- Closes the undriven end of a rotating floor brush and carries its steel journal.
- The brush core is an ABS tube, 19 mm outside. Its bore is 12.4 mm at the end face, which is the datum, and 12.2 mm at 8 mm depth. The cap is fitted for good.
- Journal: a standard 3 × 16 mm dowel, which must end 14.5 mm beyond the datum.
- It turns in a plastic bearing block with a 3.2 mm bore, whose face is 5.5 mm beyond the datum. End thrust may run on that face, but only over a small area.
- About 7 N sideways at the journal when the brush jams; 1,200 rpm in normal use.
- Hair winds outward along the brush and has to be kept off the journal.
- 60,000 a year.

A 3 mm dowel needs a deep grip to stay square, and the flange alone is too thin for that. I add a boss on each side of it and bore 6.7 mm deep at 2.95 mm, so the pin presses in and stops with its end 14.5 mm beyond the datum.

The outer boss is 6.5 mm across and ends at 5.2 mm. That leaves 0.3 mm to the block, and thrust toward this end runs on this small ring, at low rubbing speed. The flange behind it, 25 mm across and 2.3 mm thick, stands 3 mm proud of the core all round as a dam against hair.

A hollow plug 8 mm long follows the core's taper and is glued in. I choose ABS to match the core, since the two bond well. The hollow keeps the walls thin enough to cool evenly. With the parting at the flange, both sides draw straight.

The part in CadQuery (millimetres):

```python
"""Idle cap."""

import math
import cadquery as cq

DRAFT = 0.6  # degrees, on the two bosses; the pin's bore is straight
CAP_T = 2.3


def post(d, z0, z1, draft=DRAFT):
    """A boss or core pin from its root at z0 to its free end at z1, where it is d across."""
    height = abs(z1 - z0)
    root_r = d / 2 + height * math.tan(math.radians(draft))
    return cq.Workplane(
        obj=cq.Solid.makeCone(root_r, d / 2, height, cq.Vector(0, 0, z0), cq.Vector(0, 0, z1 - z0))
    )


def roller_cap():
    """A plug for the core's bore, with a flange that keeps hair off the bearing. z = 0 is the core's end."""
    return (
        cq.Workplane("XZ")
        .polyline([(0, 0), (4.4, 0), (4.5, -8), (5.8, -8), (6.06, -7.6), (6.14, 0), (12.5, 0), (12.47, CAP_T), (0, CAP_T)])
        .close()
        .revolve(360, (0, 0, 0), (0, 1, 0))
    )


cap = roller_cap().union(post(6.5, CAP_T, 5.2)).union(post(6, 0, -3))

# A bore with a lead-in chamfer at its mouth.
cap = cap.cut(cq.Workplane("XY", origin=(0, 0, -1.5)).circle(2.95 / 2).extrude(5.2 + 1.5))
cap = cap.faces(">Z").edges(cq.selectors.RadiusNthSelector(0)).chamfer(0.3)

result = cap
```
